- Job: closes the rear of a patrol robot's battery bay against wheel spray, and forms the rear half of the bay's floor.
- Datum: x from the robot's middle line, y forward from its centre, z from the ground.
- Floor: top face at z 197.5, from y 0, where the front half meets it, back to the wall. Wall: rear face at y -130.
- Side walls: inner faces at x ±310 up to z 440, stepping in to ±299 above 451. Wheel-well roofs meet the wall at z 456.
- Between x ±200 the frame crosses the wall's plane from z 290 to 320; above it the bay is open to the equipment room.
- Two suspension hangers, each a pair of 4 mm plates 26 apart, 34 wide (x) over both and 60 long (y), pass up through the floor to the frame at x ±180, y -38.
- Frame tubes 40 wide lie on the floor along x ±180. Behind each, a 40 × 30 upright stands on the floor, flat against the wall.
- Three M16 cable glands at x 136, -24 and -60, z 262.
- The frame carries the loads. IP54, outdoors.
- 100 a year.

The frame takes the loads, so this piece only has to keep water out and weld well. I use 1.5 mm DC01, laser-cut and folded.

Wall and floor are one sheet with a single bend of 1.5 mm inside radius. The corner that catches the wheel's spray then has no seam. The frame's two rear uprights stand in this corner, and square feet foul the bend by 0.6: I ask the frame's designer for a 1.5 bevel at 45° on each foot's rear edge, which clears the bend by 0.4. The floor stops at the robot's centre, where the other half meets it.

The wall's outline follows its neighbours: 620 wide at the bottom, stepped in at the top like the side walls. The step's corners are at z 439.5 and 450.5, only 0.5 below the side wall's, which leaves 0.35 across the sloping edge for the weld. With 2 below, that edge runs 1.4 short, and a slot 16 long on each side lets spray into the bay. A 400 wide notch from z 290 up makes room for the frame and leaves the way to the equipment room free.

The floor has two windows of 34.4 × 60.4. That is 0.2 of play round each hanger, enough to push them up through the floor in the jig and little enough for the weld to close. Between a hanger's two plates the window stays open up to the frame tube, so its two ends, 26 wide, must be welded to that tube as well. The gland holes are 16.2, and each gland's own seal covers the play.

The part in CadQuery (millimetres):

```python
"""Rear bulkhead."""

import cadquery as cq

REAR_AXLE_Y = -330
SKIN = 1.5
BAND_X, BELT_X = 299, 310
SILL_Z = 196
BELT_Z = 440
LEDGE_Z = 451
BAY_Y = 130
TUBE_W = 40
TUBE_H = 30
TUBE_R = 3
RAIL_X = 180
DECK_Z = 320
ROOF_Z = 456
TUB_X = RAIL_X + TUBE_W / 2 - SKIN
BAY_IN = BAY_Y - SKIN
BAY_FLOOR_Z = SILL_Z + SKIN
GLAND_Z = 262
REAR_GLAND_XS = (136, -60, -24)
ARM_PIVOT = (305, -45)
HANGER_PLATE = 4
HANGER_GAP = 26
HANGER_TOP = 60
INNER_HANGER_TOP = TUBE_W - 2 * TUBE_R
HANGER_PLAY = 0.4


def hanger_span(top):
    """Where a hanger's top edge starts and ends, from its axle."""
    end = ARM_PIVOT[0] + INNER_HANGER_TOP / 2
    return end - top, end


# Floor and wall in one bent sheet, with an inside bend radius of SKIN
bend_y, bend_z = -BAY_IN + SKIN, BAY_FLOOR_Z + SKIN
sheet = (
    cq.Workplane("YZ")
    .moveTo(0, SILL_Z)
    .lineTo(bend_y, SILL_Z)
    .tangentArcPoint((-BAY_Y, bend_z), relative=False)
    .lineTo(-BAY_Y, ROOF_Z)
    .lineTo(-BAY_IN, ROOF_Z)
    .lineTo(-BAY_IN, bend_z)
    .tangentArcPoint((bend_y, BAY_FLOOR_Z), relative=False)
    .lineTo(0, BAY_FLOOR_Z)
    .close()
    .extrude(BELT_X, both=True)
)

half = [(BELT_X, 0), (BELT_X, BELT_Z - 0.5), (BAND_X, LEDGE_Z - 0.5), (BAND_X, ROOF_Z), (TUB_X + SKIN, ROOF_Z), (TUB_X + SKIN, DECK_Z - TUBE_H)]  # the step's slope leaves 0.35 for its weld to the side wall
wall = half + [(-x, z) for x, z in half[::-1]]
outline = cq.Workplane("XZ").polyline(wall).close().extrude(2 * BAY_Y, both=True)

glands = (
    cq.Workplane("XZ")
    .pushPoints([(x, GLAND_Z) for x in REAR_GLAND_XS])
    .circle(16.2 / 2)
    .extrude(2 * BAY_Y)
)

hanger_y = REAR_AXLE_Y + sum(hanger_span(HANGER_TOP)) / 2
hangers = (
    cq.Workplane("XY", origin=(0, 0, SILL_Z))
    .pushPoints([(RAIL_X, hanger_y), (-RAIL_X, hanger_y)])
    .rect(HANGER_GAP + 2 * HANGER_PLATE + HANGER_PLAY, HANGER_TOP + HANGER_PLAY)
    .extrude(2 * SKIN, both=True)
)

result = sheet.intersect(outline).cut(glands).cut(hangers)
```
